- Fixed stop for a small folding knife inside a handle; 300,000 a year.
- Stands across a 2.4 mm slot between two plates, each 1 mm thick with a 2.3 mm hole. Other rivets hold the plates together.
- The shut knife's blunt heel must land 1.5 mm from the holes' axis, time after time, under a snapping spring.
- When the knife is open, a hardened spring tooth leans on the same stop and passes on the thrust of cutting.
- The plates' outer faces lie in the hand, so nothing may stand out from them.
- Damp use.

Since other rivets already hold the plates, this pin needs no heads, only a way of not falling out. Its body is 3 mm across and 2.4 mm long, and its shoulders shut it in between the plates. The 2.2 mm ends slip into the holes and finish flush, at 4.4 mm overall.

The body's radius puts the heel's landing 1.5 mm from the axis.

Both the heel and the spring's tooth are hardened steel and strike or rub on it, so soft rivet wire would be dented. The pin is 420 at 48 HRC, with its body upset from a cut of wire before hardening, then tumbled, brushed on its ends and passivated. Because nothing is spun over, hard steel is no obstacle at assembly.

CAD program (CadQuery, mm):

```python
"""Stop pin. Its shoulders keep it between the plates."""

import cadquery as cq

JOURNAL_D = 3
PLATE_T = 1
SLOT = 2.4
HANDLE_T = SLOT + 2 * PLATE_T
STOP_END_D = 2.2

result = (
    cq.Workplane("XY")
    .circle(STOP_END_D / 2)
    .extrude(HANDLE_T / 2, both=True)
    .circle(JOURNAL_D / 2)
    .extrude(SLOT / 2, both=True)
)
```
